One half of the case of a small drone camera that tilts under the craft's belly. Datum: tilt axis, along x; the lens faces -y; z up.

- The other half, on the +x side, meets it at x = 0, outline 44 x 24 mm, centred at z -20. It has threads for two 2 mm screws, 8 long, at (y, z) = (-3, -14.5) and (13, -14.5).
- Bracket ear: 3.6 mm thick, centred on x = 0, with an M3 screw on the axis that squeezes both halves on it. The ear stops the tilt against the case's top at z -8.
- Module: board 27 x 28 x 1 at z -27, from y -13 to 15; lens barrel 10 mm at z -20.
- Lead: 2 mm, leaving rearward at z -22; it gets pulled.
- The camera weighs about 20 g and must hold its angle in a 5 g landing.
- One per craft, 100,000 a year.

Splitting the case on the tilt plane puts half of the lens's opening and half of the lead's on the joint, so both simply lie in notches and the mould needs no slides. I use ABS with 1.2 mm walls, 15 mm deep, with rounded outer edges.

A 1.8 mm lug rises to the axis and lies against one side of the bracket's ear. The M3 screw pulls it in, and friction holds the angle.

Short rails on the far wall take the board's edge in a 1.1 mm gap, with stops at both ends, so the module needs no screws. The lens notch is 10.1 mm. The lead's is 1.7 mm, so closing the case pinches the 2 mm lead, but only over the 1.2 mm of the wall. At about 2 MPa on 6.4 mm² and a friction of 0.4 that holds some 5 N, and a tug by hand can be 20 N, so with the pinch alone a pull would reach the module. A 2.5 mm wide cable tie therefore goes round the lead before the case is closed, drawn to 20 N, against the inside of the rear wall, where 5.8 mm are free behind the board for its head of about 5 mm. It cannot pass the notch, and with only half of its tension left it still grips the lead with 2π x 10 N x 0.4 = 25 N. Between the tie and the module the lead stays a little slack.

This half takes the screw heads, sunk in 7 mm posts with 1.5 mm of plastic beneath them, so 6.5 mm of each screw reaches the other half.

CAD program (CadQuery, mm):

```python
"""Camera cover."""

import math
import cadquery as cq

THIN = 1.2  # covers and ribs
DRAFT = 0.7
CLEAR, HEAD_ROOM = 2.3, 4.4
SEAT = 1.5  # plastic under a screw's head
TUBE = 7  # posts that take a sunk screw
EAR_R = 5
EAR = 3.6
FORK = 1.8
TILT_SCREW = 3
CAMERA, CAMERA_DROP, CAMERA_CORNER, CAMERA_LENS, CAMERA_LEAD = (30, 44, 24), 8, 6, 10, 2
CAMERA_MID = -CAMERA_DROP - CAMERA[2] / 2
CAMERA_SCREWS, CAMERA_BOARD, CAMERA_BOARD_Z = [(-3, -14.5), (13, -14.5)], (27, 28, 1), -27


def slope(angle):
    return math.tan(math.radians(angle))


def peg(y, z, d, near, deep):
    """A round post or hole along -X, d across at the depth near, that widens toward deep."""
    high = deep - near
    return cq.Workplane(
        obj=cq.Solid.makeCone(d / 2, d / 2 + high * slope(DRAFT), high, cq.Vector(-near, y, z), cq.Vector(-1, 0, 0))
    )


def camera_body(wall=0):
    outline = (
        cq.Sketch()
        .rect(CAMERA[2] - 2 * wall, CAMERA[1] - 2 * wall)
        .vertices()
        .fillet(CAMERA_CORNER - wall)
    )
    return (
        cq.Workplane("ZY", origin=(0, 0, CAMERA_MID))
        .placeSketch(outline)
        .extrude(CAMERA[0] / 2 - wall, taper=1)
        .faces("<X")
        .edges()
        .fillet(3 - wall)
    )


far = CAMERA[0] / 2  # depth of the cover, along -X

room = camera_body(THIN)
for y, z in CAMERA_SCREWS:
    room = room.cut(peg(y, z, TUBE, 0, far))

board = cq.Workplane("ZY", origin=(3.5 - far, 0, CAMERA_BOARD_Z))
for y0, y1 in ((-14, -6), (10, 16)):
    rails = (
        board.pushPoints([(s * (CAMERA_BOARD[2] / 2 + 0.55), (y0 + y1) / 2) for s in (1, -1)])
        .rect(1, y1 - y0)
        .extrude(3.5)
    )
    room = room.cut(rails)
stops = (
    board.pushPoints([(0, -CAMERA_BOARD[1] / 2 + 0.45), (0, CAMERA_BOARD[1] / 2 + 1.55)])
    .rect(2 * CAMERA_BOARD[2], 1)
    .extrude(3.5)
)  # end stops
room = room.cut(stops)

ear = (
    cq.Workplane("ZY", origin=(-EAR / 2, 0, 0))
    .moveTo(0, -EAR_R)
    .threePointArc((EAR_R, 0), (0, EAR_R))
    .lineTo(-CAMERA_DROP - THIN / 2, EAR_R)
    .lineTo(-CAMERA_DROP - THIN / 2, -EAR_R)
    .close()
    .moveTo(0, 0)
    .circle(TILT_SCREW / 2 + 0.1)
    .extrude(FORK)
)
case = camera_body().cut(room).union(ear)

# The opening for the lens and the one that grips the lead, half in each half of the case.
# A cable tie inside the wall takes the lead's pull.
wall = CAMERA[1] / 2
for s, z, d in ((-1, CAMERA_MID, CAMERA_LENS + 0.1), (1, CAMERA_MID - 2, 0.85 * CAMERA_LEAD)):
    notch = cq.Workplane("ZX", origin=(0, s * (wall - 2 * THIN), z)).circle(d / 2).extrude(s * 3 * THIN)
    case = case.cut(notch)

for y, z in CAMERA_SCREWS:
    case = case.cut(peg(y, z, HEAD_ROOM, SEAT, far + 1))
    case = case.cut(cq.Workplane("ZY", origin=(0, y, z)).circle(CLEAR / 2).extrude(SEAT))

result = case
```
